This piece hangs a swing's swivel under a timber beam. Heights count from the centre of its underside.

- Above: the flat underside of the beam, 89 mm wide.
- Two M10 bolts with 20 mm washers pass up into the beam, 67 mm either side of the centre along its length.
- Below: a steel housing, 58 mm across, hangs permanently at the centre. Its rim, 53.7 mm across, rises 3 mm into the plate.
- On the rim lies a cap of the same diameter. Its top is at 5.5 mm, and it must not touch the beam.
- Proof pull on the housing: 3,900 N straight down. The load repeats with every swing.
- Outdoors all year; 3,000 a year, with no press dies.

The plate carries a central pull out to two bolts, so it works in bending. I laser cut it from S355, which welds well to the housing, then tumble it and zinc plate it after welding.

The cap's top at 5.5 mm sets the least thickness, and 6 mm stock leaves it 0.5 mm free. The plate is 88 mm wide, just inside the beam. From bolt to housing the lever is 38 mm, so 1,950 N × 38 / (88 × 6² / 6) = 140 MPa, against a yield of 355. The stress peaks at the weld, whose life is finite. A thicker plate would last longer.

The central hole is 54 mm, an easy fit on the rim, so the housing centres itself for welding. Bolt holes are 11 mm. A length of 176 mm leaves 15.5 mm of steel beyond each, and the corners are rounded to 10 mm.

The part in OpenSCAD (millimetres):

```openscad
// Mounting plate.

$fn = 96;

PLATE_W = 88;
PLATE_L = 176;
PLATE_T = 6;
PLATE_CORNER = 10;
BOLT_SPACING = 134;
BOLT_HOLE = 11;
PILOT_HOLE = 54;

eps = 0.01;

module plate() {
    linear_extrude(PLATE_T)
        offset(r = PLATE_CORNER)
            square([PLATE_L - 2 * PLATE_CORNER, PLATE_W - 2 * PLATE_CORNER], center = true);
}

module hole(d) {
    translate([0, 0, -eps])
        cylinder(d = d, h = PLATE_T + 2 * eps);
}

difference() {
    plate();

    for (x = [-BOLT_SPACING / 2, BOLT_SPACING / 2])
        translate([x, 0, 0])
            hole(BOLT_HOLE);

    hole(PILOT_HOLE);
}
```
